Two electrical cabinets stand on each other on a machine's deck. They need three horizontal closures: the floor of each, and the roof of the lower one. One design should serve in all three places, 180 a year.

Datum: the middle of the plate; the door faces −y.

- Cabinet walls: 2 mm sheet bent to a U, 470 mm wide and 376 mm deep outside, outer corner radius 4 mm. They meet the plate along its edge and are joined for good.
- Deck threads: M6 at ±205 and ±160 mm. The upper cabinet is screwed to the lower one on the same pattern.
- Cables run straight down through both cabinets at x = −140, y = −90, in bushes or plugs made for a 90 mm hole.
- The upper cabinet weighs about 40 kg.
- Grinding dust must stay out.

All three closures share the walls' outline, the screw pattern and the cable route, so one flat plate can do every job. Three times the quantity of one drawing also keeps the sorting simple.

I cut it by laser from 3 mm DC01. That is thick enough to weld to the 2 mm walls and to carry weld nuts where it serves as the roof. It needs no bends, because the welded walls stiffen its edges, and the upper cabinet's 40 kg stands close to them.

The outline is 470 × 376 mm with 4 mm corners, so it ends flush with the bent walls. Four 6.6 mm holes take the M6 screws. They don't take the usual hexagon weld nut, DIN 929, whose 8 mm collar is 1.4 mm too wide, so the roof has square M6 weld nuts, DIN 928, on its underside. These have no collar, and are centred on a pin while they are welded. The 90 mm hole is the only other opening. In the lower cabinet's floor it must have a rubber plug that closes round each cable, because an edge bush would leave it open to the dust; between the cabinets, one edge bush through both plates is enough. Since all three plates have the hole in the same place, the cables hang straight. The model below is the bare plate, without the weld nuts, the plug or the bush.

CAD program (CadQuery, mm):

```python
"""Cabinet floor."""

import cadquery as cq

CLEAR = {2.5: 2.9, 3: 3.4, 4: 4.5, 5: 5.5, 6: 6.6, 8: 9, 10: 11, 12: 13.5, 16: 17.5}


def corners(x, y):
    return [(sx * x, sy * y) for sx, sy in ((1, 1), (-1, 1), (-1, -1), (1, -1))]


CABLE_WAY = 90
CABINET_W = 470
CABINET_D = 376
CABINET_PLATE = 3
CABINET_SCREWS = corners(205, 160)  # M6
CABINET_WAY = (-140, -90)


def make_cabinet_floor():
    """Also the lower cabinet's roof."""
    return (
        cq.Workplane("XY")
        .rect(CABINET_W, CABINET_D)
        .extrude(CABINET_PLATE)
        .edges("|Z")
        .fillet(4)
        # the roof's weld nuts are square, DIN 928: a collar wouldn't enter these holes
        .cut(cq.Workplane("XY").pushPoints(CABINET_SCREWS).circle(CLEAR[6] / 2).extrude(CABINET_PLATE))
        .cut(cq.Workplane("XY").center(*CABINET_WAY).circle(CABLE_WAY / 2).extrude(CABINET_PLATE))
    )


result = make_cabinet_floor()
```
